An ocean float needs a bit more lift near its top, at least 0.7 kg net in sea water, at every depth down to 2,000 m.

The piece sits on a deck of 305 x 215 mm with 20 mm cut corners, centred on the hull; call the deck z = 0 and the hull's axis x = y = 0. The hull is 173 mm in diameter and passes through. Two M6 tie rods come up at x = 50, y = ±86.6, end at z = 63 and hold your piece down with 12 mm washers and lock nuts. Those should end up below the surface, closed by push-in plugs for an 18 mm hole.

An optical sensor hangs over the other side, so stay out of everything beyond x = -45. Screws in the hull at z = 101 must stay within reach of a key. Expect paint, sun and knocks on deck. 60 a year.

Ordinary foam would be crushed at 203 bar. Rigid epoxy syntactic foam of 500 kg/m³ bears 330 bar and mills like wood, so no mould is needed for 60 pieces.

The plan follows the deck's edge on three sides and stops at x = -33, short of the sensor's space. The outer corners are cut by 20 mm to match the deck, and those at the step by 10 mm. A 174 mm bore clears the hull by 0.5 mm and breaks through the step's face, so the piece is a C, 20.5 mm wide where it passes the hull's sides.

At 70 mm high it holds 1.52 L. Times 0.525 kg/L that is 0.8 kg of lift, and the hull's screws stay 31 mm above it.

Each tie rod gets a 7 mm hole and a well of 18 mm diameter, 18 mm deep. Washer, nut and plug fit in it, and 52 mm of foam remains under the washer.

CAD program (build123d, mm):

```python
"""Collar top."""

import math
from build123d import *

COLLAR_L, COLLAR_W, COLLAR_CORNER, COLLAR_BORE = 305, 215, 20, 174
TOP_SLAB_H = 70
STEP_X = -33
STEP_CORNER = 10
TIE_R, TIE_ANGLES, TIE_HOLE, TIE_WELL_D, TIE_WELL = 100, (-60, 60, 180), 7, 18, 18
CUT = Mode.SUBTRACT


def polar(r, angle):
    return r * math.cos(math.radians(angle)), r * math.sin(math.radians(angle))


def around(r, angles):
    return [polar(r, a) for a in angles]


def outline(points):
    """A sketch through corners (x, y), or (x, y, radius) where they are rounded."""
    with BuildSketch() as sketch:
        with BuildLine():
            Polyline([p[:2] for p in points], close=True)
        make_face()
        for x, y, radius in (p for p in points if len(p) > 2):
            fillet(sketch.vertices().sort_by_distance((x, y, 0))[0], radius)
    return sketch.sketch


def cut_corners(x0, x1, y, left, right):
    """An oblong from x0 to x1 and -y to y with its corners cut."""
    return [(x0 + left, -y), (x1 - right, -y), (x1, right - y), (x1, y - right), (x1 - right, y), (x0 + left, y), (x0, y - left), (x0, left - y)]


TIES = around(TIE_R, TIE_ANGLES)  # the first two hold this piece; the third, at x = -100, lies outside it and cuts nothing
x0 = STEP_X
left = STEP_CORNER
height = TOP_SLAB_H
wells = TIE_ANGLES[:2]

with BuildPart() as foam:
    with BuildSketch():
        add(outline(cut_corners(x0, COLLAR_L / 2, COLLAR_W / 2, left, COLLAR_CORNER)))
        Circle(COLLAR_BORE / 2, mode=CUT)
    extrude(amount=height)
    with Locations(*TIES):
        Hole(TIE_HOLE / 2)
    with Locations(*[(x, y, height) for x, y in around(TIE_R, wells)]):
        Hole(TIE_WELL_D / 2, TIE_WELL)

result = foam.part
```
